A robot's pedestal is a hollow tapered box, and this part is its front or rear wall, so 2,000 are needed a year. Measured from the pedestal's centre on the upper face of its foot, the underside of the top plate lies 718 mm up, the wall's inner face leans from 304 mm out at the foot to 152 mm at the top, and the two side walls, 12 mm thick with the same lean, stand between front and rear and must have their edges covered. The box carries a bending moment of up to 17.6 kN m from the robot in an emergency stop, stands indoors, and is brushed by hands and clothing along its corners.

The wall joins four neighbours along its edges, so I make it from weldable S235 plate, laser cut, and paint it after welding. At 12 mm thick it forms a box about 304 mm inside and 328 mm outside at the narrow end. There 17.6 kN m over 1.54×10⁶ mm³ gives 11 MPa, which leaves the box stiff.

The blank is a trapezium 731 mm long, 632 mm wide at the foot and 329 mm at the top. That is 12 mm more on each side than the space between the side walls, so it covers their edges.

The ends are cut square, with no bevel. As the wall leans 12°, it stands on its inner edge and leaves a wedge that opens to 2.5 mm on the outside of the foot, where the weld can enter. The two sloping outer edges stay open to touch and get a 0.5 mm chamfer.

CAD program (FreeCAD, mm):

```python
"""Pedestal front, drawn flat: the origin is the middle of the inner face's foot edge, y runs up the wall and z points out of the box."""

import math
import FreeCAD as App
import Part
from FreeCAD import Vector

PEDESTAL_HEIGHT = 790
WALL_EDGE = 0.5
FOOT_THICK = 40
TOP_THICK = 32
WALL_THICK, WALL_BOTTOM, WALL_TOP = 12, 304, 152  # half widths inside the walls
WALL_RISE = PEDESTAL_HEIGHT - TOP_THICK - FOOT_THICK
WALL_LEAN = math.atan2(WALL_BOTTOM - WALL_TOP, WALL_RISE)
WALL_LENGTH = (WALL_RISE - WALL_THICK * math.sin(WALL_LEAN)) / math.cos(WALL_LEAN)


def pedestal_wall(overlap):
    bottom = WALL_BOTTOM + overlap
    top = bottom - WALL_LENGTH * math.sin(WALL_LEAN)
    outline = Part.makePolygon([
        Vector(-bottom, 0, 0),
        Vector(bottom, 0, 0),
        Vector(top, WALL_LENGTH, 0),
        Vector(-top, WALL_LENGTH, 0),
        Vector(-bottom, 0, 0),
    ])
    return Part.Face(outline).extrude(Vector(0, 0, WALL_THICK))


front = pedestal_wall(WALL_THICK)
# the two leaning edges of the outer face
side_edges = [
    e for e in front.Edges
    if e.CenterOfMass.z > WALL_THICK - 0.01 and abs(e.CenterOfMass.x) > 1
]
front = front.makeChamfer(WALL_EDGE, side_edges)

result = front
Part.show(result)
```
